Glue syringes are changed many times a shift. This block hangs on a robot's tool holder, carries the air valve on top and takes the syringe from below in a hand-turned sleeve.

Datum: the syringe's axis, z = 0 at the block's underside.
- Sleeve: thread M24 x 1, from z = 0 to 5.5; it must not work loose.
- Barrel flange: 21 across with two ears, 31 over both, ear radius 4.5; it rises with the sleeve to z = 7.5.
- Air cap: flange 22.95 across, z 10 to 13, to be centred.
- Valve body: bears at z = 13; one M4 thread at x = 0, y 18.5.
- Holder: face at y 27.5, 30 wide, which the block must not overhang; M4 screws at x ±9, z 6.5.
- Load: 96 N from the air and 55 N from a rubber washer push the sleeve down.
- 600 a year.

The ears are the difficulty: 31 over both, more than the M24 thread and more than the holder's face. I turn them by 45° and mill two keyways through the thread, with 0.5 of room all round. They then reach 12.8 to each side, and a block 28 wide still has 1.2 of wall beside them.

A 23 mm bore runs right through. Below it is the core of the M24 x 1 thread, cut 7.5 deep; above, it centres the air cap's flange. So cap and sleeve share one axis. The thread carries 151 N, which is little for its size even with the keyways taken out.

An M4 hole in the front takes a nylon-tipped screw, which drags on the sleeve's thread and keeps it from working loose. The valve's screw comes from below, its head sunk 4.5. The block is 13 high and milled from 6061.

The model, in CadQuery:

```python
"""Barrel block. The barrel goes in from below, in its sleeve, which is screwed in by hand. The valve body stays on.

Heights are the robot's: the block's underside, z = 0 in the brief, lies at z = 333 here."""

import math
import cadquery as cq

SHOULDER = 1.5
LEAD_IN = 0.5
PLATE_Y = 288
UNIT_Y = 252
HOLDER_T = 10
HOLDER_BACK = PLATE_Y - UNIT_Y
HOLDER_FRONT = HOLDER_BACK - HOLDER_T
BLOCK_W, BLOCK_FRONT, BLOCK_Z, BLOCK_BORE, BLOCK_SCREWS, VALVE_SCREW_Y, SET_SCREW_Z = 28, -17, (333, 346), 23, 18, 18.5, 337
BLOCK_BACK = HOLDER_FRONT + SHOULDER
SLEEVE_THREAD, BLOCK_THREAD_L, EAR_TURN, EAR_ROOM, EAR_ROOM_Z = (24, 1), 7.5, 45, 0.5, 342  # the barrel's ears pass the thread in two keyways
BARREL_FLANGE = (31, 21, 1.5)
EAR_R = 4.5
COARSE = {3: 0.5, 4: 0.7, 5: 0.8, 6: 1, 8: 1.25}
CLEAR = {3: 3.4, 4: 4.5, 5: 5.5, 8: 9}
HEAD_ROOM = {3: 6, 4: 8, 5: 10, 8: 15}
POINT = math.tan(math.radians(31))  # a drill's point, as a share of its radius

BLOCK_MIDDLE = sum(BLOCK_Z) / 2


def ears(play=0):
    """The outline of a barrel's flange, as it lies in the block."""
    body, tip, reach = BARREL_FLANGE[1] / 2 + play, EAR_R + play, BARREL_FLANGE[0] / 2 - EAR_R
    sine = (body - tip) / reach
    cosine = math.sqrt(1 - sine ** 2)
    return (
        cq.Workplane("XY", origin=(0, 0, BLOCK_Z[0]))
        .transformed(rotate=(0, 0, EAR_TURN))
        .moveTo(body * sine, -body * cosine)
        .lineTo(reach + tip * sine, -tip * cosine)
        .threePointArc((reach + tip, 0), (reach + tip * sine, tip * cosine))
        .lineTo(body * sine, body * cosine)
        .threePointArc((0, body), (-body * sine, body * cosine))
        .lineTo(-reach - tip * sine, tip * cosine)
        .threePointArc((-reach - tip, 0), (-reach - tip * sine, -tip * cosine))
        .lineTo(-body * sine, -body * cosine)
        .threePointArc((0, -body), (body * sine, -body * cosine))
        .close()
    )


# body, with the barrel's bore and its lead-in from above
block = (
    cq.Workplane("XY", origin=(0, BLOCK_FRONT, BLOCK_Z[0]))
    .box(BLOCK_W, BLOCK_BACK - BLOCK_FRONT, BLOCK_Z[1] - BLOCK_Z[0], centered=(True, False, False))
    .edges("|Z")
    .fillet(1.5)
    .faces(">Z")
    .workplane(origin=(0, 0, 0))
    .cskHole(BLOCK_BORE, BLOCK_BORE + 2 * LEAD_IN, 90)
)

# sleeve thread and keyways
block = block.faces("<Z").workplane(origin=(0, 0, 0)).circle(SLEEVE_THREAD[0] / 2).cutBlind(-BLOCK_THREAD_L)
block = block.cut(ears(EAR_ROOM).extrude(EAR_ROOM_Z - BLOCK_Z[0]))

# holder screws
thread_l = 9.5
drill_r = (4 - COARSE[4]) / 2
drill_l = thread_l + math.ceil(3 * COARSE[4])
holder_hole = (
    cq.Workplane("XY")
    .polyline([(0, 0), (2, 0), (2, -thread_l), (drill_r, -thread_l), (drill_r, -drill_l), (0, -drill_l - drill_r * POINT)])
    .close()
    .revolve(360, (0, 0), (0, 1))
)
for x in (-BLOCK_SCREWS / 2, BLOCK_SCREWS / 2):
    block = block.cut(holder_hole.translate((x, BLOCK_BACK, BLOCK_MIDDLE)))

# valve body screw
block = block.faces("<Z").workplane(origin=(0, VALVE_SCREW_Y, 0)).cboreHole(CLEAR[4], HEAD_ROOM[4], 4.5)

# sleeve's drag screw
block = block.faces("<Y").workplane(origin=(0, 0, SET_SCREW_Z)).hole(4, -BLOCK_FRONT - BLOCK_BORE / 2 + 1)

result = block
```
